Cloth cutters need a trace of oil on the knife's face, spread evenly and without drops that would stain the cloth. A small pad does this, held in a plastic arm.

- The arm has a round seat, 6.5 mm in diameter and 3.4 mm deep. The seat's floor is 5.4 mm from the knife's face.
- Oil is dripped in through a 3.5 mm hole in the middle of that floor.
- The knife's polished face passes at about 4.7 m/s.
- The pad must stay in its seat without glue, so that the user can replace it.
- It must keep touching as it wears.
- 4,000 a year, besides spares.

Felt soaks up the oil behind and gives it off slowly where it rubs, so I use a plain felt disc. It is 6 mm thick in a 5.4 mm space. The 0.6 mm of squeeze keeps it on the knife while the first wear takes place.

The diameter is 7.3 mm for a 6.5 mm seat. The 0.8 mm of excess grips the wall and replaces glue, yet the disc can still be pulled out with tweezers. About 2 mm stands free between arm and knife, short enough that the drag of the knife doesn't fold it over.

Both ends are alike, so it can't be fitted the wrong way round. A steel-rule die cuts it from 6 mm sheet in one stroke. This costs little in tooling, and the same die makes the spares.

The model, in OpenSCAD:

```openscad
// Felt.

$fn = 96;

FELT_D = 7.3;
FELT_T = 6;

cylinder(d = FELT_D, h = FELT_T);
```
